Clear front of a 63 mm dial gauge. Datum: the case's rim.
- Case: painted steel, 0.6 mm, bore 60.8 mm, outside 62 mm. Two opposite slots, 6.1 mm wide and 2 mm high, are centred 3.0 mm behind the rim. The rim can spring slightly oval.
- The window must go on without tools or extra parts.
- A 59 mm dial lies 4.9 mm behind the rim. An opening in the case wall reaches to 3.6 mm behind it; no 1 mm probe may get in there.
- A knob's 4.0 mm shank turns in the centre with a 4 x 1 mm O-ring, to be squeezed about 20%. The knob's back is 5.35 mm in front of the rim, and the marker hub behind is at 2.65 mm.
- At most 63 mm across; -50 to +60 °C.
- 50,000 a year.

One acrylic moulding serves as pane, rim and fastening, which saves a bezel. The pane is 2 mm thick. A skirt, 59.8 mm across, runs down to 0.2 mm from the dial and closes off the wall opening.

I leave the skirt unslit, since acrylic is brittle and the steel rim can do the springing. Two lugs, 6 mm wide, have a ramp to lead them in and catch 0.35 mm in the slots. I estimate a push of 70 N, to be tried. Four ribs stop rattle. They sit at 45 degrees to the lugs, where an oval rim keeps its radius, and are 0.06 mm over the bore. Deep cold loosens them.

At the centre a boss makes the wall 2.4 mm thick, leaving the knob 0.3 mm of end play. The O-ring's seat is 5.6 mm across, so its 1 mm cord is squeezed to 0.8 mm. The mould needs 1 degree of draft and two slides for the lugs.

The model, in FreeCAD:

```python
"""Window. The skirt is whole and stiff: the case's rim springs oval to pass the two lugs, at a push of about 70 N.
Levels run along z towards the front; the case's rim is at 12.4, not at 0."""

import FreeCAD as App
import Part
from FreeCAD import Vector
from math import radians, sin, tan

CASE_R = 31
CASE_T = 0.6
CASE_RIM = 12.4
SLOT_H = 2
SLOT_LEVEL = 9.4
WINDOW_R, WINDOW_CORNER, SKIRT_IN = 31.5, 1, 28.6
WINDOW_T, WINDOW_FRONT, SKIRT_OUT, SKIRT_END, SKIRT_ROOT, DRAFT = 2, 17.6, 29.9, 7.7, 0.4, 1
LUGS, LUG_W, LUG_CATCH, LUG_LAND, LUG_RAKE, TOE_R = 2, 6, 0.35, 0.55, 10, 30.2
LUG_PLAY = 0.25  # room past the catch for the paint and the scatter of rim and slot
RIBS, RIB_W, RIB_TIGHT, RIB_LEAD = 4, 1.5, 0.03, 2  # the paint in the bore doubles their grip
BOSS_D, BOSS_LEVEL, KNOB_HOLE = 8, 15.2, 4.3
RING_CORD = 1
RING_SEAT_D = 5.6
RING_SEAT_H = 1.3

ORIGIN, AXIS = Vector(0, 0, 0), Vector(0, 0, 1)


def profile(*corners):
    """A face on the XZ plane; a corner is (radius, level) or (radius, level, fillet). The last corner is sharp."""
    points = [Vector(c[0], 0, c[1]) for c in corners]
    edges, last = [], points[-1]
    for i, corner in enumerate(corners):
        point = points[i]
        if len(corner) == 2:
            edges.append(Part.LineSegment(last, point).toShape())
            last = point
            continue
        size = corner[2]
        back = (points[i - 1] - point).normalize()
        ahead = (points[i + 1 - len(points)] - point).normalize()
        half = back.getAngle(ahead) / 2
        start = point + back * (size / tan(half))
        middle = point + (back + ahead).normalize() * (size / sin(half) - size)
        end = point + ahead * (size / tan(half))
        edges.append(Part.LineSegment(last, start).toShape())
        edges.append(Part.Arc(start, middle, end).toShape())
        last = end
    return Part.Face(Part.Wire(edges))


def ridge(width, *section):
    """A short length of a ring, centred on +x; the section is given as (radius, level)."""
    piece = profile(*section).revolve(ORIGIN, AXIS, 90).rotated(ORIGIN, AXIS, -45)
    return piece.common(Part.makeBox(CASE_R, width, CASE_R, Vector(0, -width / 2, 0)))


inner, seat, lean = WINDOW_FRONT - WINDOW_T, WINDOW_FRONT - RING_SEAT_H, tan(radians(DRAFT))
bore, buried = CASE_R - CASE_T, SKIRT_OUT - 0.2
crest, catch, rake = bore + LUG_CATCH, SLOT_LEVEL + SLOT_H / 2 - LUG_PLAY, tan(radians(LUG_RAKE))
toe = [(buried, SKIRT_END), (TOE_R, SKIRT_END)]

section = profile(
    (KNOB_HOLE / 2, BOSS_LEVEL), (BOSS_D / 2, BOSS_LEVEL), (BOSS_D / 2 + inner - BOSS_LEVEL, inner),
    (SKIRT_IN, inner, WINDOW_T / 3),
    (SKIRT_IN + lean * (inner - SKIRT_END), SKIRT_END), (SKIRT_OUT - lean * (CASE_RIM - SKIRT_END), SKIRT_END),
    (SKIRT_OUT, CASE_RIM, SKIRT_ROOT), (WINDOW_R, CASE_RIM),
    (WINDOW_R - lean * (WINDOW_FRONT - CASE_RIM), WINDOW_FRONT, WINDOW_CORNER),
    (RING_SEAT_D / 2, WINDOW_FRONT), (RING_SEAT_D / 2, seat, RING_CORD / 3), (KNOB_HOLE / 2, seat))
# The seam of the revolved faces is turned under a rib
window = section.revolve(ORIGIN, AXIS, 360).rotated(ORIGIN, AXIS, 180 / RIBS)

# Lugs: a ramp leads in, and the catch is raked too little to let go
lug = ridge(LUG_W, *toe, (crest, catch - LUG_LAND), (crest, catch - rake * LUG_CATCH),
            (buried, catch + rake * (bore - buried)))
lugs = [lug.rotated(ORIGIN, AXIS, i * 360 / LUGS) for i in range(LUGS)]

# Ribs grip the bore on the diagonals, where the oval rim keeps its radius
rib = ridge(RIB_W, *toe, (bore, SKIRT_END + RIB_LEAD), (bore + RIB_TIGHT, CASE_RIM), (buried, CASE_RIM))
ribs = [rib.rotated(ORIGIN, AXIS, 180 / RIBS + i * 360 / RIBS) for i in range(RIBS)]

result = window.multiFuse(lugs + ribs).removeSplitter()
Part.show(result)
```
